- Gives the orange bonnet of a toy drone three raised black ridges.
- The canopy is ABS with a 1 mm wall, curved to an 84 mm radius across. Lengthwise its crown is a Bézier curve with poles at Y −70, −42, −14, 14 and 42, at heights Z 46.1, 60.4, 56.7, 53 and 46.1. Datum: centreline X 0, nose toward −Y.
- It has three tapering slots, 1.1 mm wide at the rear and 2.0 at the front, plus 0.06 play on each side. The middle one runs from (0, −39.4) to (0, −64.2), the outer ones from (±7, −39.4) to (±10.5, −60.4).
- Inside the canopy, screw bosses about 4 mm across stand at (±12.5, −45.2). Stay clear of them.
- Loads: handling, and drops from 1.5 m. The ridges must not come off or push in.
- Outdoor use, in sun and dry weather.
- 200,000 a year.

Three loose ridges would mean three tiny parts to align, so I join them by a hidden frame and mould the whole in black ABS. It goes in from inside the canopy and is solvent-cemented there, ABS to ABS. The frame is wider than the slots, so a ridge cannot be pulled out, and the cement keeps it from being pushed in.

The frame is about 1 mm thick and follows the underside of the roof with a 0.04 mm gap for the cement. Two large openings leave a bar under each ridge and cross bars at the front and rear. Its edge passes the screw bosses by 1 mm.

The ridges stand 0.7 mm above the roof and narrow to a third of their width at the top, which makes them catch the light and helps them release from the mould. That taper covers only the top 0.6 mm of their sides. The 1.2 mm below it, the ridges' ends and the frame's edges would scrape along the mould if they stood upright, so they all have about 1° of draft. The tallest are the ridges' front ends, which reach past the frame and are 2.7 mm high: they lean by 0.05 mm. The ridges' gap in the slots, 0.06 mm without draft, grows to 0.1 mm at the roof's surface.

The part in CadQuery (millimetres):

```python
"""Bonnet insert."""

import math
import cadquery as cq

DRAFT = 1.0
SIDES = (1, -1)
CANOPY_WALL = 1.0
CROWN_Y, CROWN_Z, ROOF_R = (-70, 42), (46.1, 60.4, 56.7, 53, 46.1), 84
FINS = [((0, -39.4), (0, -64.2)), ((7, -39.4), (10.5, -60.4))]
FIN_WIDTH, FIN_HEIGHT = (1.1, 2), 0.7
FIN_LEAN = 0.019  # per mm of height: just over 1 degree of draft


def both_sides(half):
    """A closed outline from its left half."""
    return [*half, *((-x, y) for x, y in reversed(half))]


def flipped(outline, side):
    return [(side * x, y) for x, y in outline]


def prism(outline, wide, narrow):
    """An outline drawn at the height wide and extruded to the height narrow, with draft."""
    return cq.Workplane("XY", origin=(0, 0, wide)).polyline(outline).close().extrude(narrow - wide, taper=DRAFT)


def roof_z(x, y, depth=0.0):
    s, n = (y - CROWN_Y[0]) / (CROWN_Y[1] - CROWN_Y[0]), len(CROWN_Z) - 1
    return sum(math.comb(n, k) * s ** k * (1 - s) ** (n - k) * z for k, z in enumerate(CROWN_Z)) - x * x / (2 * ROOF_R) - 1.05 * depth


def roof_face(depth):
    """The part of the roof above the insert; its cross lines go from straight at the front to the bend of the frame's rear."""
    points = []
    for x in range(-16, 17, 2):
        line = [y + 0.0012 * x * x * (-38 - y) for y in range(-70, -29, 2)]
        points.append([cq.Vector(x, y, roof_z(x, y, depth)) for y in line])
    return cq.Face.makeSplineApprox(points, tol=1e-3, minDeg=3, maxDeg=5)


def all_fins():
    return [FINS[0], *(flipped(FINS[1], side) for side in SIDES)]


def fin_section(ends, s):
    """The sections lean toward the ridge's middle, so that its ends have draft like its sides."""
    (x0, y0), (x1, y1) = ends
    lean, skew = FIN_LEAN * (2 * s - 1), (x1 - x0) / (y1 - y0)
    x, y, half = x0 + (x1 - x0) * s, y0 + (y1 - y0) * s, (FIN_WIDTH[0] + (FIN_WIDTH[1] - FIN_WIDTH[0]) * s) / 2
    corners = both_sides([(half, -2), (half - 2.1 * FIN_LEAN, 0.1), (half / 3, FIN_HEIGHT)])
    points = [cq.Vector(x + dx + skew * lean * (dz + 2), y + lean * (dz + 2), roof_z(x, y) + dz) for dx, dz in corners]
    return cq.Wire.makePolygon(points, close=True)


(x0, y0), (x1, y1) = FINS[1]
frame = both_sides([(x0 + 1.4, y0 + 1.5), (x1 + 1.3, y1 + 1.6), (x1 - 1.5, y1 + 0.6), (1.5, FINS[0][1][1] + 1.2)])

# The frame and its openings both narrow upward: the openings' cores stand in the lower half of the mould.
opening = prism([(1.6, y0 - 2), (x0 - 1.2, y0 - 2), (x1 - 2.2, y1 + 4), (1.8, y1 + 2)], 45, 61)
ridges = prism(frame, 46, 60).cut(opening).cut(opening.mirror("YZ"))

# The frame is a layer just under the canopy's wall.
layer = cq.Solid.extrudeLinear(roof_face(CANOPY_WALL + 0.04), cq.Vector(0, 0, -1.05 * (1 - 0.04)))
ridges = ridges.intersect(cq.Workplane(obj=layer))

for ends in all_fins():
    fin = cq.Solid.makeLoft([fin_section(ends, k / 4) for k in range(5)])
    ridges = ridges.union(cq.Workplane(obj=fin))

result = ridges
```
